A servo in the middle of a boat has to turn the rudder one to one, 35 degrees each way, with a hopper standing between them. Take the rudder's axis as origin, x forward and y to port, in mm. The servo's axis is at (180.5, 30). Both arms are 18 long, point to port at rest and have their top faces level; the 2 mm pins are thus at (0, 18) and (180.5, 48).

At this height the hopper's outside runs from x 18 to 131 and out to y 70, and it leans outward above. The transom's inside is at x -20. Forward of x 152, buoyancy foam fills the side from y 90 outward. The servo stalls at 1 N m. The space is damp, and one is needed in each of 300 boats a year.

With equal, parallel arms the link only shifts without turning, so any shape works if it clears hopper, transom and foam in every position. It moves 10.3 mm fore and aft and 3.3 mm inward.

The link is a flat strip 10 mm wide that goes out from the rudder, forward along y 81 and back in to the servo. At full travel it passes the hopper's side with 2.8 mm to spare and its aft wall with 3 mm. It stays over 4 mm off the transom and the foam.

The detour bends it. At full rudder the stalled servo pulls 78 N, and the far bend lies 60 mm off the line between the pins: 4,700 N mm on 50 mm³ is 94 MPa. The bend's tight curve raises that by 29% at its inner edge, to 121 MPa, and the pull itself adds 3 MPa. 3 mm 5052-H32 yields at 160 MPa or more, so it holds. Inner corners have a 10 mm radius. The outline is laser-cut; the pin holes are reamed to 1.99 mm, so that 2 mm pins press in and turn only in the arms.

The model, in FreeCAD:

```python
"""Steering link. It lies on the servo's horn and on the rudder's tiller, which it keeps parallel.
Its origin lies 34 mm aft of the rudder's axis, level with the arms' top faces."""

import math

import FreeCAD as App
import Part
from FreeCAD import Vector

RUDDER_AT = (34, 0)
TILLER_R = 18
LINK_W = 10
LINK_T = 3
LINK_Y = 81
LINK_KNEE = 186
LINK_R = 10
LINK_PIN_HOLE = 1.99
SERVO_X = 214.5
STEERING_AT = (SERVO_X, 30)
LINK_PINS = [(x, y + TILLER_R) for x, y in (STEERING_AT, RUDDER_AT)]


def strip(corners, thickness, radius):
    """The outline of a flat strip whose middle runs through the corners, rounded to an inner radius; thickness is its width in the plane.
    Its ends are round about the first and last corners."""
    half = thickness / 2
    bend = radius + half
    points = [Vector(x, y, 0) for x, y in corners]
    ways = [(q - p).normalize() for p, q in zip(points, points[1:])]

    # points along the middle, each with its direction: three for every bend
    middle = [(points[0], ways[0])]
    for corner, a, b in zip(points[1:], ways, ways[1:]):
        half_turn = a.getAngle(b) / 2
        setback = bend * math.tan(half_turn)
        inward = (b - a).normalize() * (bend / math.cos(half_turn) - bend)
        middle += [
            (corner - a * setback, a),
            (corner + inward, (a + b).normalize()),
            (corner + b * setback, b),
        ]
    middle.append((points[-1], ways[-1]))

    left = [p + Vector(-way.y, way.x, 0) * half for p, way in middle]
    right = [p - Vector(-way.y, way.x, 0) * half for p, way in middle]
    left.reverse()

    # out along the right side, round the end, back along the left side, round the start
    edges = []
    for side, tip, after in (
        (right, points[-1] + ways[-1] * half, left[0]),
        (left, points[0] - ways[0] * half, right[0]),
    ):
        for i in range(0, len(side) - 2, 3):
            edges.append(Part.LineSegment(side[i], side[i + 1]).toShape())
            edges.append(Part.Arc(side[i + 1], side[i + 2], side[i + 3]).toShape())
        edges.append(Part.LineSegment(side[-2], side[-1]).toShape())
        edges.append(Part.Arc(side[-1], tip, after).toShape())
    return Part.Face(Part.Wire(edges))


horn, tiller = LINK_PINS
link = strip([horn, (LINK_KNEE, LINK_Y), (tiller[0], LINK_Y), tiller], LINK_W, LINK_R).extrude(Vector(0, 0, LINK_T))
for x, y in LINK_PINS:
    link = link.cut(Part.makeCylinder(LINK_PIN_HOLE / 2, LINK_T, Vector(x, y, 0)))  # reamed for the pressed pins

result = link
Part.show(result)
```
